- Brings an electric lead through the wall of a dry housing on an underwater vehicle, and seals it for good.
- The lead: a round rubber jacket of 4 mm on two of the three places, 5 mm on the third.
- The port: M10 x 1, its thread starting 3.5 mm below the face and ending 14 to 15 mm below it; above the thread the hole is plain, 10.2 mm. At the mouth a seat of 13.9 mm, 1.2 deep, holds a 10 x 1.5 O-ring, which must be covered and squeezed.
- The port's boss is 20 mm across; a spanner must get at the fitting from outside.
- Water at 0.3 MPa outside, air inside.
- The lead is fixed and tested on the bench, before the fitting goes into its port.
- 36 a year.

A cable gland would squeeze a soft jacket that creeps. I use a hollow bolt filled with epoxy instead, poured and tested upright on the bench. The bore leaves a gap of 0.5 to 1 mm round the lead, so tape closes the shank's lower end until the resin has set.

The head has 16 mm flats, so it covers the 13.9 mm O-ring seat by 1 mm all round and stays within the boss. It closes metal to face, and the seat's depth sets the squeeze. The shank is plain for its first 3 mm, clear of the port's mouth, then threaded to 15 mm.

A 6 mm bore passes either lead and still leaves about 1.4 mm of wall at the thread's root. In the head it opens into a cup 10 mm across and 5 deep. Water pushes the resin with 0.3 x 79 = 24 N onto the step between cup and bore, so pressure seats the plug. In all the resin grips the jacket over 23 mm.

It is turned from 6061 hexagon bar, which leaves the flats ready made, and anodised all over. Only the head's top and flats are painted: the O-ring and the resin must not seal on a film that can lift, and the thread has no room for it.

The part in build123d (millimetres):

```python
"""Penetrator."""

import math
from build123d import *

PORT_BOSS = dict(thread=10, flange=20, spigot=16)
PENETRATOR = dict(thread=PORT_BOSS["thread"], flats=16, head=8, bore=6, cup=10)
PENETRATOR_SHANK = 15
CUP_FLOOR = 3
UP = (Align.CENTER, Align.CENTER, Align.MIN)
CUT = Mode.SUBTRACT


def section(*corners):
    """Half section of a round piece, from (diameter, z) corners."""
    with BuildSketch(Plane.XZ) as half:
        Polygon(*[(d / 2, z) for d, z in corners], align=None)
    return half.sketch


def drilled(d, depth):
    with Locations((0, 0, -depth)):
        Cylinder(d / 2, depth + 0.5, align=UP, mode=CUT)


def penetrator(thread, flats, head, bore, cup):
    """Hollow bolt; its cup and bore are filled with epoxy, which seals and grips the lead."""
    corners = flats / math.cos(math.radians(30))
    with BuildPart() as bolt:
        with BuildSketch():
            RegularPolygon(flats / 2, 6, major_radius=False)
        extrude(amount=head)
        revolve(section((flats - 0.5, head), (corners + 0.5, head), (corners + 0.5, head - (corners - flats + 1) / 2)), Axis.Z, mode=CUT)
        revolve(section((0, -PENETRATOR_SHANK), (thread - 1.4, -PENETRATOR_SHANK), (thread, 0.7 - PENETRATOR_SHANK), (thread, 0), (0, 0)), Axis.Z)
        with Locations((0, 0, head)):
            drilled(bore, head + PENETRATOR_SHANK)
            drilled(cup, head - CUP_FLOOR)
    return bolt.part


result = penetrator(**PENETRATOR)
```
